When the water tank of a robot cleaner slides home, this fixed part must open the tank's valve and lead the water to a pump hose of 2.5 bore and 4.5 outside. It sits in a 5 mm hole through a 3 mm plastic wall; along the hole's axis, from the wall's dry face toward the tank, the tank's silicone seat has a 2.3 bore and reaches from 3.1 to 8.1 mm, and the valve's disc must be pushed to 10 mm against 1.1 N. On the dry side a rib 6 wide stands 1.6 mm from the wall, with its top 4.3 mm below the axis and the floor 7 mm below it; the flow is about 2.3 ml a minute, and 100,000 are needed a year.

A single tube can do both jobs: its tip pushes the disc and its bore carries the water. Acetal hardly swells in water and slides well through silicone, and the part is injection moulded.

The tip is a 3 mm spigot ending at 10 mm. It stretches the 2.3 bore of the seat, so it seals before the disc lifts. A slot 1 wide and 1.3 deep across its end lets water in while the end bears on the disc.

In the wall the body is 5.08, a light press fit, and an 8 mm flange stops it on the dry side. An ear on the flange turns in behind the rib, so neither the valve's spring nor a pull on the hose can work the part loose. The hose goes over a second 3 mm spigot, 6 long. Two core pins meet in the 1.2 mm bore, which widens slightly to both ends for draft.

The part in CadQuery (millimetres):

```python
"""Water coupling; z runs from the wall's dry face toward the tank, and y points down to the floor."""

import cadquery as cq

BAY_Y = 66
TANK_GAP = 0.6
SPIGOT_D = 3
COUPLING_D = 5
SEAT_L = 4.5
POPPET_LIFT = 1.9
POPPET_Y = BAY_Y + TANK_GAP + SEAT_L + POPPET_LIFT

r, bore, end = SPIGOT_D / 2, 0.6, POPPET_Y - BAY_Y + 3

coupling = (
    cq.Workplane("XZ")
    .polyline([
        (bore + 0.1, -7.5),
        (r - 0.15, -7.5),
        (r, -1.5),
        (4, -1.5),
        (4, 0),
        (COUPLING_D / 2 + 0.04, 0),
        (COUPLING_D / 2 + 0.04, 2.4),
        (r, 2.9),
        (r - 0.1, end),
        (bore + 0.1, end),
        (bore, -0.75),
    ])
    .close()
    .revolve(360, (0, 0, 0), (0, 1, 0))
)

# bayonet ear
ear = cq.Workplane("XY", origin=(0, 3, -1.5)).box(3, 3.2, 1.5, centered=(True, False, False))
coupling = coupling.union(ear)

# the water enters here while the end holds the poppet open
slot = cq.Workplane("XY", origin=(0, 0, end - 1.3)).box(2 * r, 1, 1.3, centered=(True, True, False))
coupling = coupling.cut(slot)

result = coupling
```
